We need the barrel holder of a robot's sensor mount. The sensor is 25 mm in diameter, weighs up to 1 kg, slides in from the upper end and must be gripped there, where a fitter can reach; its line of sight leaves at the other end. Measured from the upper end, a bracket with a plain 34 mm bore carries the holder between 88 and 108 mm, and a ring with the same bore and two M4 screws locks it from 108 to 120 mm. The mount slopes at 45° and turns with the tool. When the lift hits its lower stop, 1.1 m/s ends within 2.8 mm, and a 1 kg sensor pushes down with about 430 N: 305 N across the sloping holder, and 305 N along it toward the lower end. At its upper stop the urethane is 3 mm thick instead of 8, so the sensor pushes up with at least 700 N: 500 N across the holder, and 500 N along it toward the upper end. The arm's swing stops push less. Indoor use, 1,000 a year.

The bracket and ring settle the lower end: a spigot of 33.96 mm, 32 mm long. Above it the tube steps up to 42 mm, and this shoulder rests on the bracket while the ring locks the far side. The holder cannot slide through in either direction, yet comes out once the ring is loosened.

A 26 mm bore runs right through, half a millimetre clear of the sensor all round, and leaves the view open below.

The sensor is held by six M3 screws in two rows, 9 and 39 mm from the upper end, each row of three spread evenly round the tube. The thick upper wall, 8 mm, gives them enough thread without inserts. One row alone centres the barrel only at its own height: further down it can tip half a millimetre either way, until it meets the bore, and its line of sight tips with it. The second row, 30 mm below the first, keeps it straight.

Nothing below or above stops the sensor, so friction alone holds it along the tube. At a coefficient of 0.15 each of the six screws must press with 340 N for the lower stop's 305 N, and with at least 560 N for the upper stop's 500 N; tightened to 0.5 N m, it gives about 800 N. One row alone holds 360 N along the tube, too little for the upper stop; together the six hold 720 N, which an upward push of about 1,000 N reaches. Thin urethane stiffens as it is squeezed, so the push at the upper stop must be measured with a 1 kg dummy before a sensor is fitted; if it is above 1,000 N, that stop needs thicker urethane.

The spigot's wall is only 4 mm. At that limit, with 720 N across the far end, 88 mm away, it sees 63 N m on 2,524 mm³, or 25 MPa.

Drawn 6061 tube is the starting stock, so little is bored away. It is turned, then tapped in a jig.

The part in FreeCAD (millimetres):

```python
"""Tool tube. Its upper end lies at z = 0, and z runs down the tube."""

import math
import FreeCAD as App
import Part
from FreeCAD import Vector

FIT, LEAD_IN = 0.04, 0.5                     # a pilot's clearance; chamfer at bores and spigots
UP = Vector(0, 0, 1)


def polar(r, angle, z):
    return Vector(r * math.cos(math.radians(angle)), r * math.sin(math.radians(angle)), z)


TUBE_D = 42
TUBE_BORE = 26
TUBE_L = 88
TUBE_SPIGOT_D = 34
JAW_T = 20
RING_H = 12
TUBE_TAPS = [(polar(TUBE_D / 2, a, z), polar(1, a, 0)) for z in (9, 39) for a in (40, 160, 280)]      # two rows, so that the sensor cannot tip


def turned(points):
    """Revolves an outline of (radius, z) points about an upright axis."""
    outline = Part.makePolygon([Vector(x, 0, z) for x, z in points + points[:1]])
    return Part.Face(outline).revolve(Vector(0, 0, 0), UP, 360)


def drill(shape, d, depth, holes):
    """Cuts a set of holes, given by their mouths and the way out of the metal; threads stand at their major diameter."""
    bits = [Part.makeCylinder(d / 2, depth + 0.3, at + out * 0.3, out * -1) for at, out in holes]
    return shape.cut(bits)


r, bore, spigot, c, end = TUBE_D / 2, TUBE_BORE / 2, (TUBE_SPIGOT_D - FIT) / 2, LEAD_IN, TUBE_L + JAW_T + RING_H
tube = turned([(bore + c, 0), (r - c, 0), (r, c), (r, TUBE_L), (spigot, TUBE_L), (spigot, end - c), (spigot - c, end), (bore, end), (bore, c)])
tube = drill(tube, 3, (TUBE_D - TUBE_BORE) / 2 + 0.5, TUBE_TAPS)

result = tube
Part.show(result)
```
